On a robot's turning head, this part holds the fixed end of a levelling rod and the arm's rear stop. Measure from the rod pin's axis and from the head's vertical seat, outward positive. The 40 mm pin carries a 50 mm wide rod eye centred at −89 mm, loaded with up to 12 kN. Its flange bears on this part's outer face at +85 mm, with three M6 screws on a 69 mm circle. The stop bears on an inward-looking flat at −60 mm. Its axis lies at −93 mm and rises 29° toward the arm; it pushes back along that line with 57 kN. It is held by two M12 screws, 46 mm apart, with a 16 mm pin midway, 109 mm below the rod pin. The head offers four M16 screws, 14 mm either side of centre, 174 and 206 mm below the pin, and two 16 mm pins 35 mm either side, 190 mm below. The head's bracket reaches 55 mm inward of the seat, up to 154 mm below the pin. 300 a year.

The stop decides this part. Its 57 kN acts 72 mm from the middle of the two mounting pins, a twist of 4.1 kN m. Over their 70 mm spacing, and with the direct force added, the worse pin takes about 76 kN, or 380 MPa in shear if the screws' friction is ignored.

Such shock loads call for ductile iron, and the stepped shape for a sand casting with a core for the window. Seat, stop flat and bore are then machined.

- The post is 86 mm wide and runs from the pin's boss to a foot on the seat.
- Its inner part ends about 18 mm above the head's bracket, in a rounded throat, because this is where the load turns into the foot.
- The 40 × 40 mm window lies above the stop's screws, out of the path from stop to foot.
- The pin's bore is 145 mm long in a boss about 90 mm across, which holds the overhung pin straight.
- Shallow pockets on the outside lighten post and foot.

CAD program (build123d, mm):

```python
"""Rod anchor.

The origin lies on the rod pin's axis, with x away from the arm and y up; z points outward, and the head's seat is at z = 180.
"""

import math
from typing import NamedTuple
from build123d import *

def polar(start, length, angle):
    return (start[0] + length * math.cos(math.radians(angle)), start[1] + length * math.sin(math.radians(angle)))


def side(point=(0, 0), angle=0, z=0):
    """The place of a link that is drawn in side view."""
    return Location(Plane.XZ) * Pos(*point, z) * Rot(Z=angle)


def ring(circle, count, z, centre=(0, 0), start=0):
    return [(*polar(centre, circle / 2, start + 360 * k / count), z) for k in range(count)]


def grid(xs, ys, z):
    return [(x, y, z) for x in xs for y in ys]


UP = (0, 0, 1)
DOWN = (0, 0, -1)
PITCH = {3: 0.5, 4: 0.7, 5: 0.8, 6: 1, 8: 1.25, 10: 1.5, 12: 1.75, 16: 2, 20: 2.5, 24: 3}  # ISO 261
CLEARANCE = {3: 3.4, 4: 4.5, 5: 5.5, 6: 6.6, 8: 9, 10: 11, 12: 13.5, 16: 17.5, 20: 22}  # ISO 273
COUNTERBORE = {6: 11, 8: 15, 10: 18, 12: 20, 16: 26, 20: 33}  # DIN 974
DRAFT = 1
SEAT = 0.03  # the hole of a pressed dowel is so much under the dowel's size
SLIP = 0.05
LEAD_IN = 0.8
DOWEL, SHEAR_PIN = (10, 30), (16, 40)  # ISO 8734, m6


class Holes(NamedTuple):
    """Like holes: their mouths, the way out of the metal, and how they are cut."""

    kind: str
    at: list
    out: tuple
    d: float
    depth: float
    through: bool = False
    sink: tuple = ()
    pitch: float = 0

    def moved(self, place):
        out = (place * Pos(self.out)).position - place.position
        return self._replace(at=[tuple((place * Pos(p)).position) for p in self.at], out=tuple(out))

    def places(self, lift=0):
        return [Location(Plane(Vector(p) + Vector(self.out) * lift, z_dir=self.out)) for p in self.at]

    def seats(self):
        """Where the heads of screws bear."""
        return self.places(-self.sink[1] if self.sink else 0)

    def threads(self):
        return [{"male": False, "d": self.d, "pitch": self.pitch, "from": p, "to": Vector(p) - Vector(self.out) * self.depth} for p in self.at]


def tapped(at, out, d, depth, through=False, pitch=0):
    return Holes("tap", at, out, d, depth, through, pitch=pitch or PITCH[d])


def drilled(at, out, d, depth, sink=()):
    return Holes("drill", at, out, d, depth, True, sink)


def passing(at, out, screw, depth, sunk=0):
    return drilled(at, out, CLEARANCE[screw], depth, (COUNTERBORE[screw], sunk) if sunk else ())


def bored(at, out, d, depth, through=False):
    """Reamed or bored to H7, with a lead-in."""
    return Holes("fit", at, out, d, depth, through)


def dowelled(at, out, pin=DOWEL):
    """The holes that dowels are pressed into."""
    return bored(at, out, pin[0] - SEAT, pin[1] / 2 + 2)


SHOULDER = (-120, 830)
LOWER_ARM, LOWER_ANGLE = 1070, 42
LOWER_LEVER = polar((0, 0), 355, 25)
ELBOW = polar(SHOULDER, LOWER_ARM, LOWER_ANGLE)
ANCHOR, PLATE_REAR = [(x + LOWER_LEVER[0], z + LOWER_LEVER[1]) for x, z in (SHOULDER, ELBOW)]
PIN_D = 40
PIN_SCREWS = (6, 69, 3)
PIN_TAPS = tapped(ring(*PIN_SCREWS[1:], 0), UP, PIN_SCREWS[0], 15)
ANCHOR_SEAT = 180
ANCHOR_FACES, ANCHOR_BOSS_R = (120, 265), 46
ANCHOR_POST = [(-43, -150, 6), (43, -150, 6), (43, 0), (-43, 0)]
ANCHOR_FOOT = [(-52, -226, 8), (52, -226, 8), (52, -146, 8), (-52, -146, 8)]
ANCHOR_PAD, ANCHOR_WINDOW = ((0, -189), (98, 66)), ((-66, 178), (40, 40))
ANCHOR_RELIEF = [(-170, 110), (-135, 110), (-137, ANCHOR_SEAT + 6, 16), (-170, ANCHOR_SEAT - 4)]  # a round throat between post and pad: y, z
ANCHOR_POCKETS = [(-20, -98, 230, 28, 84), (18, -98, 230, 24, 84), (-18, -218, 240, 52, 40)]  # x, y, floor, width, height
ANCHOR_BORE = bored([(0, 0, ANCHOR_FACES[1])], UP, PIN_D, ANCHOR_FACES[1] - ANCHOR_FACES[0], True)
ANCHOR_TAPS = tapped(grid((-14, 14), (-206, -174), ANCHOR_SEAT), DOWN, 16, 28)
ANCHOR_DOWELS = bored(grid((-35, 35), [-190], ANCHOR_SEAT), DOWN, SHEAR_PIN[0] + SLIP, SHEAR_PIN[1] / 2 + 2)  # two shear pins take the stop's load
STOP_END = (332, 800)
STOP_ANGLE = 151
STOP_FLAT = 33
ON_STOP = side(STOP_END, STOP_ANGLE, ANCHOR_FACES[0] - STOP_FLAT) * Rot(Y=90)
STOP_HOLES = passing([(STOP_FLAT, 0, z) for z in (124, 170)], (1, 0, 0), 12, 2 * STOP_FLAT, 16)
ANCHOR_STOP_TAPS = tapped([(-STOP_FLAT, 0, z) for _, _, z in STOP_HOLES.at], (1, 0, 0), 12, 24).moved(side(ANCHOR).inverse() * ON_STOP)
STOP_DOWEL = dowelled([(-STOP_FLAT, 0, 147)], (1, 0, 0), SHEAR_PIN)
ANCHOR_STOP_DOWEL = STOP_DOWEL.moved(side(ANCHOR).inverse() * ON_STOP)


def outline(corners):
    """A sketch through corners (x, y), or (x, y, radius) where they are round."""
    with BuildSketch() as sketch:
        Polygon(*[corner[:2] for corner in corners], align=None)
        for x, y, *radius in corners:
            if radius:
                fillet(sketch.vertices().sort_by_distance((x, y, 0))[0], radius[0])
    return sketch.sketch


def disc(centre, radius):
    with BuildSketch() as sketch:
        with Locations(centre[:2]):
            Circle(radius)
    return sketch.sketch


def oblong(centre, size, radius):
    with BuildSketch() as sketch:
        with Locations(centre):
            RectangleRounded(*size, radius)
    return sketch.sketch


def slab(sketch, low, high, edge=0, parting=0):
    """A cast body on an outline, with draft both ways from its parting and round outer edges."""
    parting = min(max(parting, low), high)
    face = (Pos(Z=parting) * sketch).face()
    with BuildPart() as part:
        if high > parting:
            extrude(face, high - parting, taper=DRAFT)
        if low < parting:
            add(Solid.extrude_taper(face, (0, 0, parting - low), DRAFT).mirror(Plane.XY.offset(parting)))
        if edge:
            levels = part.edges().group_by(Axis.Z)
            fillet([e for z, level in ((low, levels[0]), (high, levels[-1])) if z != parting for e in level], edge)
    return part.part


def turned(profile):
    """A round body about z from corners (radius, z)."""
    with BuildPart() as part:
        revolve(Plane.XZ * outline(profile), Axis.Z)
    return part.part


def hole_shape(holes):
    r, end = holes.d / 2, -holes.depth - holes.through
    wall = [(r, 1), (r, end)]
    if holes.sink:
        wall[:1] = [(holes.sink[0] / 2, 1), (holes.sink[0] / 2, -holes.sink[1]), (r, -holes.sink[1])]
    if holes.kind == "fit":
        wall[:1] = [(r + LEAD_IN, 1), (r + LEAD_IN, 0), (r, -LEAD_IN)]
    if not holes.through and (holes.pitch or holes.d <= 24):
        core, further = r - (holes.pitch or 0.3 * (holes.kind == "fit")) / 2, 2 * holes.pitch or 0.5
        wall += [(core, end), (core, end - further)][core == r:]
        end -= further + core * math.tan(math.radians(31 if holes.kind == "drill" else 20)) * (holes.d <= 24)
    return turned([(0, 1), *wall, (0, end)])


def cut(*patterns):
    """Cuts hole patterns into the piece that is being built."""
    for holes in patterns:
        shape = hole_shape(holes)
        add([place * shape for place in holes.places()], mode=Mode.SUBTRACT)


def anchor_skin(stock=0):
    (inner, outer), parting = ANCHOR_FACES, ANCHOR_SEAT + 10
    with BuildPart() as skin:
        add(slab(disc((0, 0), ANCHOR_BOSS_R), inner - stock, outer + stock, parting=parting))
        add(slab(outline(ANCHOR_POST), inner - stock, outer - 14, parting=parting))
        add(slab(outline(ANCHOR_FOOT), ANCHOR_SEAT + 2, outer - 9, 4, parting))
        add(slab(oblong(*ANCHOR_PAD, 6), ANCHOR_SEAT - stock, parting, parting=parting))
        add([slab(oblong((x, y), size, 9), floor, outer, 5, parting=outer) for x, y, floor, *size in ANCHOR_POCKETS], mode=Mode.SUBTRACT)
        extrude(Plane.YZ * oblong(*ANCHOR_WINDOW, 12), ANCHOR_BOSS_R, both=True, mode=Mode.SUBTRACT)
        extrude(Plane.YZ * outline(ANCHOR_RELIEF), 2 * ANCHOR_BOSS_R, both=True, mode=Mode.SUBTRACT)
    return skin.part


with BuildPart() as anchor:
    add(anchor_skin())
    cut(ANCHOR_BORE, PIN_TAPS.moved(Pos(Z=ANCHOR_FACES[1])), ANCHOR_TAPS, ANCHOR_DOWELS, ANCHOR_STOP_TAPS, ANCHOR_STOP_DOWEL)

result = anchor.part
```
